The rear half of a six-pole, 240 V terminal block holds the live bars and fixes the block to an earthed yoke. The datum is the seam with the front half, at the block's centre, level with the bars' undersides. The yoke's face lies 12 behind; two 3.5 mm tapping screws stand 9 out of it at x = ±39.6, z = -9.7. Bars 5.8 wide and 1 thick sit at x = ±7.2, ±32.4 and ±46.8, with their upright legs' backs 5.8 behind the seam and a 2.1 hole at z = -7.5. Clamp cages 10.6 wide and 8 deep, centred on the seam, move between z = -4.9 and 7.95, with 7 mm screw heads above. Coil wires rise from below, where ribs reach z = -17.1. Two 2.9 mm screws at x = ±19.8, z = 7 hold the front half. Wires tug with 60 N. Volume: 20,000 a year.

Live metal beside an earthed yoke needs a tough, flame-retardant plastic: PA6-GF30 V0. The seam halves the cage pockets and screw wells, so the mould pulls straight.

- **Bars:** each lies in a seat 6.0 wide, on a 2 mm peg that is heat-staked to a 3.5 head. A 2 mm wall stands behind them.
- **Mounting:** two 7.4 mm posts with ribs 12 high stand on the yoke, which spreads the tipping load of a tug. Their 3 mm pilots end blind, 2 short of the seam. The earthed screws stay wrapped in plastic, although the bars pass only 4.3 from their axes.
- **Between the poles of a phase:** a tongue 1.2 thick and 4.5 long enters the front half. It guides assembly and laps the seam up to z = 6. The shortest creepage path gains nothing from it: the cage pockets reach z = 8.2, and above the tongue the seam runs straight across the 3.4 mm between them. That is ample here, as the two poles are the ends of one coil, and 7.5 A at 60 Hz through its 2.45 mH drops only 7 V.
- **Underside:** open for the coil wires, ending at z = -16.8, 0.3 above the ribs.

The part in CadQuery (millimetres):

```python
"""Terminal carrier."""

from math import cos, radians, tan
import cadquery as cq

DRAFT, FINE_DRAFT, PLAY, CORNER = 1, 0.6, 0.1, 0.5
STACK = 23
YOKE = 19.5
LEG_H = 45
GAP = 1.05
BASE_H = 19.5
YOKE_TOP = BASE_H + YOKE
I_Z = YOKE_TOP + LEG_H + GAP
BOBBIN_H = 45.8
RIB_H = 2.6
BLOCK_Y, BLOCK_Z = -23.5, 104.5
BLOCK_L, BLOCK_H, BLOCK_TOP, EDGE_R = 116.5, 38, 14, 1
WALL = 2.2
PAIR_PITCH, POLE_PITCH = 39.6, 14.4
PAIRS = [-PAIR_PITCH, 0, PAIR_PITCH]
POLES = [x + side * POLE_PITCH / 2 for x in PAIRS for side in (-1, 1)]
BAYS = [-PAIR_PITCH / 2, PAIR_PITCH / 2]
BAR_W, BAR_T, BAR_BEND = 5.8, 1, 0.8
TAG_Z = -12.5
PEG = 2
PEG_Z = -7.5
STAKE_D = 3.5
STAKE_H = 1
CAGE_W, CAGE_L, CAGE_T, CAGE_BEND = 10.6, 8, 2, 1
OPENING = 2.9
THREAD = 3.5
SHANK = 8.2
HEAD_D = 7
HEAD_H = 1.8
WELL = 4.4
WEB, FLOOR_T, CRADLE, POCKET_ROOF, CORING = 2, 2.5, 30, 8.2, 3.2
HEAD_Z = BAR_T + SHANK
POCKET_W, POCKET_DEPTH, POCKET_FLOOR = CAGE_W + 4 * PLAY, CAGE_L / 2 + 2 * PLAY, -OPENING - CAGE_T - 3 * PLAY
BAR_BACK = CAGE_L / 2 + BAR_BEND + BAR_T
HOOD, HOOD_Z = 10, 5.2
BACK = BAR_BACK + WEB
KEY_T, KEY_L, KEY_H, KEY_SLOPE = 1.2, 12, 4.5, 2
BOSS_Z = 7
POST_D = 7.4
POST_PILOT = 3
POST_RIB_T = 1.6
POST_RIB_L = 12
BLOCK_SCREW = (2.9, 9.5, 5.5, 2.4)
MOUNTS, MOUNT_Z = [-PAIR_PITCH, PAIR_PITCH], I_Z + YOKE / 2
YOKE_FRONT = -STACK / 2 - BLOCK_Y
CARRIER_BOTTOM = YOKE_TOP + BOBBIN_H + RIB_H + 3 * PLAY - BLOCK_Z


def rear(y):
    """An upright workplane at y that faces the rear."""
    return cq.Workplane(cq.Plane(origin=(0, y, 0), xDir=(-1, 0, 0), normal=(0, 1, 0)))


def front(y):
    """An upright workplane at y that faces the front."""
    return cq.Workplane("XZ", origin=(0, y, 0))


def rounded(width, height, r=CORNER):
    """A rectangle with rounded corners."""
    return cq.Sketch().rect(width, height).vertices().fillet(r)


def cells(depth):
    # A block round the two clamps of each phase, cored between their screws' heads
    low, high = POCKET_FLOOR - FLOOR_T, BLOCK_TOP - WEB / 2
    blocks = (
        rear(0)
        .pushPoints([(x, (low + high) / 2) for x in PAIRS])
        .placeSketch(rounded(POLE_PITCH + POCKET_W + 2 * WEB, high - low))
        .extrude(depth, taper=-DRAFT)
    )
    coring_top = BLOCK_TOP - WALL
    corings = (
        rear(0)
        .pushPoints([(x, (HEAD_Z + coring_top) / 2) for x in PAIRS])
        .placeSketch(rounded(CORING, coring_top - HEAD_Z))
        .extrude(POCKET_DEPTH, taper=DRAFT)
    )
    return blocks.cut(corings)


def clamp_room():
    # The rooms of a cage and of its screw's captive head, and the screwdriver's well; the seam halves them
    r, slope = CAGE_BEND + CAGE_T, tan(radians(CRADLE))
    rise = r - OPENING - CAGE_T - (r + PLAY) / cos(radians(CRADLE)) + (r + (POCKET_W - CAGE_W) / 2) * slope - POCKET_FLOOR
    side = POCKET_W / 2
    flat = side - rise / slope
    outline = (
        cq.Sketch()
        .polygon([
            (-flat, POCKET_FLOOR),
            (flat, POCKET_FLOOR),
            (side, POCKET_FLOOR + rise),  # the cradle, on which the cage's bends land
            (side, POCKET_ROOF),
            (-side, POCKET_ROOF),
            (-side, POCKET_FLOOR + rise),
            (-flat, POCKET_FLOOR),
        ])
        .push([(0, HEAD_Z + HEAD_H / 2)])
        .rect(HEAD_D + 6 * PLAY, HEAD_H + 4 * PLAY)
        .reset()
        .vertices()
        .fillet(CORNER / 2)
    )
    room = rear(0).placeSketch(outline).extrude(POCKET_DEPTH, taper=DRAFT)
    for d, low, high in ((THREAD + 4 * PLAY, 0, HEAD_Z), (WELL, HEAD_Z, BLOCK_TOP)):
        room = room.union(cq.Workplane("XY", origin=(0, 0, low)).circle(d / 2).extrude(high - low))
    return room


def keys():
    # A tongue between the two cages of each phase leads the housing on and laps the seam
    return (
        front(0)
        .pushPoints([(x, 0) for x in PAIRS])
        .rect(KEY_T, KEY_L)
        .extrude(KEY_H, taper=KEY_SLOPE)
    )


head_d = STAKE_D

posts = [(x, MOUNT_Z - BLOCK_Z) for x in MOUNTS]
pegs = [(x, PEG_Z) for x in POLES]

carrier = (
    rear(0)
    .pushPoints([(0, (BLOCK_TOP + CARRIER_BOTTOM) / 2)])
    .placeSketch(rounded(BLOCK_L, BLOCK_TOP - CARRIER_BOTTOM, EDGE_R))
    .extrude(HOOD, taper=DRAFT)
)

# roof and cheeks stand on as a hood, hollow behind
hollow = rounded(BLOCK_L - 2 * WEB, BLOCK_H)
hollow_at = [(0, BLOCK_TOP - WEB - BLOCK_H / 2)]
carrier = carrier.cut(rear(HOOD).pushPoints(hollow_at).placeSketch(hollow).extrude(BACK - HOOD))
carrier = carrier.cut(
    rear(HOOD).center(0, HOOD_Z - BLOCK_H / 2).rect(BLOCK_L, BLOCK_H).extrude(BACK - HOOD)
)

# open below for the leads
carrier = carrier.cut(
    rear(0).pushPoints(hollow_at).placeSketch(hollow).extrude(BAR_BACK, taper=DRAFT)
)

carrier = carrier.union(cells(BAR_BACK)).union(keys())
room = clamp_room()
for x in POLES:
    carrier = carrier.cut(room.translate((x, 0, 0)))

# seats and pegs of the bars
flare = BAR_BACK * tan(radians(DRAFT))  # the seats widen towards the seam
carrier = carrier.cut(
    rear(0)
    .pushPoints([(x, BAR_T + 4 * PLAY + TAG_Z / 2) for x in POLES])
    .rect(BAR_W + 2 * PLAY + 2 * flare, -TAG_Z + 2 * flare)
    .extrude(BAR_BACK, taper=DRAFT)
)
carrier = carrier.union(front(BAR_BACK).pushPoints(pegs).circle(PEG / 2).extrude(BAR_T))

# the pegs' ends, heat-staked over the bars
carrier = carrier.union(
    front(BAR_BACK - BAR_T)
    .pushPoints(pegs)
    .circle(head_d / 2)
    .extrude(STAKE_H * (STAKE_D / head_d) ** 2)
)

# two ribbed posts stand on the yoke's face
ribbed = cq.Sketch().circle(POST_D / 2).rect(POST_RIB_T, POST_RIB_L).clean()
carrier = carrier.union(
    rear(BACK).pushPoints(posts).placeSketch(ribbed).extrude(YOKE_FRONT - BACK, taper=FINE_DRAFT)
)

# and go on inside, so that their screws end blind
carrier = carrier.union(
    front(BAR_BACK).pushPoints(posts).circle(POST_D / 2).extrude(BAR_BACK, taper=FINE_DRAFT)
)
carrier = carrier.cut(
    front(YOKE_FRONT).pushPoints(posts).circle(POST_PILOT / 2).extrude(YOKE_FRONT - WEB, taper=FINE_DRAFT)
)

carrier = carrier.cut(
    front(BACK)
    .pushPoints([(x, BOSS_Z) for x in BAYS])
    .circle(BLOCK_SCREW[0] / 2 + 2 * PLAY)
    .extrude(WEB)
)

result = carrier
```
